Please design the bottom of a 150 mm toy rowing boat, 2,000 a year. Datum: transom's outside foot, centre line, underside.

The sides glue to its edge, leaning out 6°. In plan their inner faces open at 5.5°, follow a 114.5 mm radius centred at x 48, 73 mm across the centre line, then close at 38.5° to the stem. The transom is 1.5 mm thick and rakes aft 11°.

Standing on it (x, y; port positive):
- crankshaft fork, foot 5 x 20 mm across the boat, at 60, 0
- motor saddle, 20 x 14 mm, at 89.5, -10, its foot at z 1.7
- two 5 mm square posts, their long edges rounded 0.8 mm, raked aft 4°, at 12.1, ±32
- two bench supports, 13 x 2.5 mm, at 9.5, ±18
- two leg tenons, 3 x 2.5 mm, at 46.6, ±9

Fork, posts and supports go down to z 1.25, the leg tenons to z 1.55. Fork, saddle and legs set the mechanism's alignment. The boat lives in fresh water. Lifting it by an oar puts 112 N·mm on the fork's foot, across the boat.

Everything lines up from this piece, so the seats are cut into it and the builder measures nothing. It is routed from 2.5 mm plywood, which stays flat when damp better than a plain board. Seats at z 1.25 leave half the thickness under them.

Seats that align the mechanism have 0.1 mm of play in the direction that matters: 5.1 mm for the fork, 14.1 mm for the saddle, 2.6 mm for the legs. Posts and supports get 0.3 mm, which waterproof epoxy fills.

A round cutter leaves radii in the corners, so the fork's, saddle's and supports' seats run 0.6 mm past each square end. The leg slots are 5.8 mm long, which leaves 3.2 mm between their round ends for a 3 mm tenon. Chamfers of 0.3 mm lead the pieces in.

The supports' seats are 14.2 mm long, with 0.8 mm corners like the fork's seat, which leaves 1 mm of plywood to the aft edge. With full round ends beyond the supports' 13 mm they would be 15.8 mm long and leave only 0.25 mm, which would break out under the cutter.

The edge is undercut to the sides' lean. The aft edge is bevelled 8°, and glue fills the small wedge to the 11° transom.

On the fork's 5 x 20 mm foot, 112 N·mm is only 112 / 333 = 0.3 MPa in the glue.

CAD program (CadQuery, mm):

```python
"""Bottom."""

from math import cos, radians, sin, tan
import cadquery as cq

PLANK = 1.5  # sides, transom and bench
STRIP = 2.5  # limbs, feet, pads and crossbar
PLY = 2.5  # bottom and bench supports
STICK = 5  # posts
CORNER_R = 0.8  # eased edges of the sticks, and routed inside corners
GLUE_PLAY = 0.1  # round and moulded seats, and those that line up the drive and the limbs
SEAT_PLAY = 0.3  # other routed seats; waterproof epoxy fills them and the hull's seams
LEAD_IN = 0.3  # chamfers on bores, mortises and shaft ends
HOUSING_DEPTH = PLY / 2  # seats in the floor
TENON = 3  # tenons of thighs and shins
MORTISE, MORTISE_WIDTH = TENON + STRIP + SEAT_PLAY, STRIP + GLUE_PLAY
OVERRUN = 0.6  # a seat runs this far past a square end, whose corners stop on its radii
FLARE = 6
TRANSOM_RAKE = 11
STERN_HEIGHT = 22
WIDEST_X = 48
SIDE_OFFSET = 43  # from the keel line, square to the side
SIDE_R = 116
STERN_ANGLE = 5.5
BOW_ANGLE = 38.5
HULL_LENGTH = 150
EDGE_BEVEL = 8  # the bottom's aft edge has the bevel cutter's angle, and glue fills the rest
BENCH_TOP = 18
SUPPORT_X, SUPPORT_Y, SUPPORT_LENGTH = 9.5, 18, 13
POST_X, POST_Y = 11, 32
CANOPY_RAKE = 4
SHAFT_X = 60
BEARING_Y = 7.5
FORK_WIDTH = 2 * BEARING_Y + STICK
MOTOR_X = 89.5
MOTOR_FACE_Y = -6
BED_LENGTH = 20
BED_WIDTH = 14
BED_SHOULDER = 3
BED_SEAT = 0.8
BED_Y = MOTOR_FACE_Y + BED_SHOULDER - BED_WIDTH / 2
HIP_X, HIP_Z = 7.2, 23
TORSO_SEAT = 3.3
TORSO_ROWS = [(-TORSO_SEAT, 9.7), (10, 9.7), (35, 15), (42.5, 15), (45, 7)]  # (height over the hip, half width)
LIMB_GAP = 0.6  # beside the torso, which swells when wet
THIGH = 31
THIGH_ANGLE = 15.5
SHIN_ANGLE = -70


def polar(length, angle):
    return cq.Vector(length * cos(radians(angle)), length * sin(radians(angle)))


HIP = cq.Vector(HIP_X, HIP_Z)
KNEE = HIP + polar(THIGH, THIGH_ANGLE)
SHIN = (PLY + STRIP - KNEE.y) / sin(radians(SHIN_ANGLE))
ANKLE = KNEE + polar(SHIN, SHIN_ANGLE)
THIGH_Y = TORSO_ROWS[0][1] + LIMB_GAP + STRIP / 2
SHIN_Y = THIGH_Y - STRIP
SIDE_PLANE = cq.Plane(origin=(0, 0, 0), xDir=(1, 0, 0), normal=(0, sin(radians(FLARE)), cos(radians(FLARE))))
ARC_CENTRE = cq.Vector(WIDEST_X, SIDE_OFFSET - SIDE_R)


def side_points(inset):
    """The port side's face, inset from the outside, on SIDE_PLANE: past the stern, the arc's start, middle and end, past the bow."""
    aft, middle, fore = (ARC_CENTRE + polar(SIDE_R - inset, 90 + a) for a in (STERN_ANGLE, 0, -BOW_ANGLE))
    return aft - polar(HULL_LENGTH / 3, STERN_ANGLE), aft, middle, fore, fore + polar(HULL_LENGTH / 3, -BOW_ANGLE)


def seats(length, width, depth, places):
    """Cutters for seats with routed corners, down from the bottom's top."""
    return (
        cq.Workplane("XY", origin=(0, 0, PLY))
        .pushPoints(places)
        .rect(length, width)
        .extrude(-depth)
        .edges("|Z")
        .fillet(CORNER_R)
    )


def post_seats(low, high, places):
    """Upright seats for the raked canopy posts, between two heights."""
    rake = tan(radians(CANOPY_RAKE))
    shift = (BENCH_TOP - (low + high) / 2) * rake
    return seats(
        STICK + SEAT_PLAY + (high - low) * rake,
        STICK + SEAT_PLAY,
        high - low,
        [(x + shift, y) for x, y in places],
    )


POST_PLACES = [(POST_X, -POST_Y), (POST_X, POST_Y)]


def mouths(piece):
    """The edges round the seats and mortises in a flat piece's top."""
    return [edge for wire in piece.faces(">Z").val().innerWires() for edge in wire.Edges()]


stern, aft, middle, fore, bow = side_points(PLANK)
aft_x = PLANK / cos(radians(TRANSOM_RAKE))
layer = (
    cq.Workplane("XZ")
    .polyline([
        (aft_x, 0),
        (HULL_LENGTH, 0),
        (HULL_LENGTH, PLY),
        (aft_x - PLY * tan(radians(EDGE_BEVEL)), PLY),
    ])
    .close()
    .extrude(-SIDE_OFFSET)
)
bottom = (
    cq.Workplane(SIDE_PLANE)
    .moveTo(aft.x, aft.y)
    .threePointArc((middle.x, middle.y), (fore.x, fore.y))
    .lineTo(bow.x, bow.y)
    .lineTo(stern.x, bow.y)
    .lineTo(stern.x, stern.y)
    .close()
    .extrude(STERN_HEIGHT, both=True)
    .intersect(layer)
    .mirror("XZ", union=True)
)

mortises = (
    cq.Workplane("XY", origin=(0, 0, PLY))
    .pushPoints([(ANKLE.x, -SHIN_Y), (ANKLE.x, SHIN_Y)])
    .slot2D(MORTISE, MORTISE_WIDTH)
    .extrude(-HOUSING_DEPTH)
)
bottom = (
    bottom
    .cut(seats(STICK + GLUE_PLAY, FORK_WIDTH + 2 * OVERRUN, HOUSING_DEPTH, [(SHAFT_X, 0)]))
    .cut(post_seats(PLY - HOUSING_DEPTH, PLY, POST_PLACES))
    .cut(seats(
        SUPPORT_LENGTH + 2 * OVERRUN,
        PLY + SEAT_PLAY,
        HOUSING_DEPTH,
        [(SUPPORT_X, -SUPPORT_Y), (SUPPORT_X, SUPPORT_Y)],
    ))  # full round ends would break out at the aft edge
    .cut(mortises)
    .cut(seats(BED_LENGTH + 2 * OVERRUN, BED_WIDTH + GLUE_PLAY, BED_SEAT, [(MOTOR_X, BED_Y)]))
)
bottom = bottom.newObject(mouths(bottom)).chamfer(LEAD_IN)

result = bottom
```
